A short shaft crosses the body of a mechanical bird. It carries a gear inside and a tail crank outside, with a trim wheel on its other end.

Distances are from the body's middle plane, + toward the crank:
- Ball bearings with 3 mm bore from 2.4 to 4.9 on each side; inner rings 4.2 mm outside.
- Gear: bore 4.0, to sit from -1 to +2 and be held without screws.
- Crank: 3.02 bore from 5.3 to its floor at 8.6; an M2 set screw at 7.05.
- Trim wheel: centred by the shaft's end in a 3.02 recess from -5.3 to -6.3, and held by a central M2 x 3 screw through 1 mm of metal.
- About 290 rpm; 0.036 N m at stall, which puts 18 N across the crank's pin at 15.2.

1,000 a year.

Everything but one flat is round and on one axis, so the shaft is turned from stainless 303 bar, from both ends, 14.9 mm long, and the flat is milled.

The gear decides the middle. A 5 mm collar from -2 to -1 is its stop, and a 4.03 mm seat beside it gives 0.03 mm of press. Shoulders at ±2.35 leave 0.05 mm to each bearing. They are 3.73 mm across, so they can touch only the 4.2 mm inner rings.

Both journals are 3 mm. The + end runs to 8.6 and bottoms in the crank. From 5.5 outward it has a flat 0.4 mm deep, on which the set screw bears; a screw on a round shaft would slip sooner. The other end stops at -6.3, where it centres the wheel, and has an M2 thread 2.8 mm deep for the 2 mm of screw that reaches it.

At stall, 18 N acts about 10.3 mm beyond the bearing: 185 N mm over 2.65 mm³ is 70 MPa, well inside this steel's yield.

The model, in FreeCAD:

```python
"""Tail shaft."""

import FreeCAD as App
import Part
from FreeCAD import Vector

M2 = 2.0
PITCH = {M2: 0.4}
SHAFT_D = 3.0
SHAFT_FLAT = 1.1
PRESS = 0.03
GEAR_BORE, SHOULDER_Y = 4.0, 2.35
COLLAR_D, COLLAR_Y = 5, (1, 2)  # each gear is pressed home against a collar on its shaft
LEAD_IN = 0.3
WHEEL_THREAD = 2.8
WHEEL_RECESS = 1
CRANK_GAP_Y = 5.3
TAIL_BORE_DEPTH = 3.3


def tapped(at, into, d, depth):
    """The room of a blind thread and of its tap drill."""
    thread = Part.makeCylinder(d / 2, depth, at, into)
    drill = Part.makeCylinder((d - PITCH[d]) / 2, depth + 2 * PITCH[d], at, into)
    return thread.fuse(drill).removeSplitter()


def spun(profile):
    """A round piece from its half section, (radius, height)."""
    points = [Vector(r, 0, z) for r, z in profile]
    face = Part.Face(Part.makePolygon(points + points[:1]))
    return face.revolve(Vector(0, 0, 0), Vector(0, 0, 1), 360)


def shaft_section(back, front):
    """Two journals, and between them a collar and a seat for the gear; z = 0 is the middle plane."""
    r, seat, (face, rear) = SHAFT_D / 2, (GEAR_BORE + PRESS) / 2, COLLAR_Y
    return [(0, -back), (r - LEAD_IN, -back), (r, LEAD_IN - back), (r, -SHOULDER_Y), (seat - 0.15, -SHOULDER_Y), (seat - 0.15, -rear), (COLLAR_D / 2, -rear), (COLLAR_D / 2, -face),
            (seat, -face), (seat, SHOULDER_Y - LEAD_IN), (seat - 0.15, SHOULDER_Y), (r, SHOULDER_Y), (r, front - LEAD_IN), (r - LEAD_IN, front), (0, front)]


SHAFTS = {"tail shaft": (CRANK_GAP_Y + WHEEL_RECESS, CRANK_GAP_Y + TAIL_BORE_DEPTH, (5.5,))}  # both ends, and where the flats begin


def shaft(back, front, flats):
    part = spun(shaft_section(back, front))
    for z in flats:
        part = part.cut(Part.makeBox(1, SHAFT_D, front, Vector(-SHAFT_FLAT - 1, -SHAFT_D / 2, z)))
    return part


part = shaft(*SHAFTS["tail shaft"])
part = part.cut(tapped(Vector(0, 0, -CRANK_GAP_Y - WHEEL_RECESS), Vector(0, 0, 1), M2, WHEEL_THREAD))

result = part
Part.show(result)
```
